Two of these discs face each other in each of three vacuum interrupters and make and break a motor circuit of 265 A, up to 750 times an hour, pressed together with about 110 N when closed. Each sits on the end of a 12 mm copper stem and must stay centred there while it is joined in a furnace; with the contacts open the stem ends are 7 mm apart and the gap between the discs must be 2 mm, inside a cap of 27 mm bore that is connected to the fixed contact. The drive can follow 1.2 mm of wear, shared between the two discs in any proportion, the open gap must withstand 8 kV impulses, and 30,000 discs are needed a year.

Arcs burn on this face at every opening, so it is tungsten-copper: the tungsten resists erosion and welding, the copper carries current. Such a mix is pressed from powder and sintered, and the disc has no undercut to hinder pressing.

**Diameter, 18 mm.** Inside its chamfer the face is 17 mm across, or 227 mm². That is twice the stem's 113 mm², so the same loss of metal costs half the depth. The rim stays 4.5 mm from the cap, more than the 2 mm gap, so the gap remains the shortest path from the disc.

**Thickness.** 2.5 mm stands in front of the stem: (7 - 2) / 2. Should one disc take all 1.2 mm of wear, 1.3 mm still covers the copper.

**Recess.** The back has a recess of 12.2 mm, 0.6 mm deep. It centres the disc on its stem within 0.1 mm while the braze is liquid.

**Edge.** A 0.5 mm chamfer removes the sharp rim, where the electric field would concentrate.

CAD program (CadQuery, mm):

```python
"""Contact disc."""

import cadquery as cq

PLAY = 0.2
STEM_D = 12
DISC_D = 18
DISC_T = 2.5
DISC_RIM = 0.6

disc = (
    cq.Workplane("XY")
    .circle(DISC_D / 2)
    .extrude(DISC_T + DISC_RIM)
    .faces("<Z")
    .edges()
    .chamfer(0.5)
    .faces(">Z")
    .workplane()
    .hole(STEM_D + PLAY, DISC_RIM)  # centres it on the stem in the furnace
)

result = disc
```
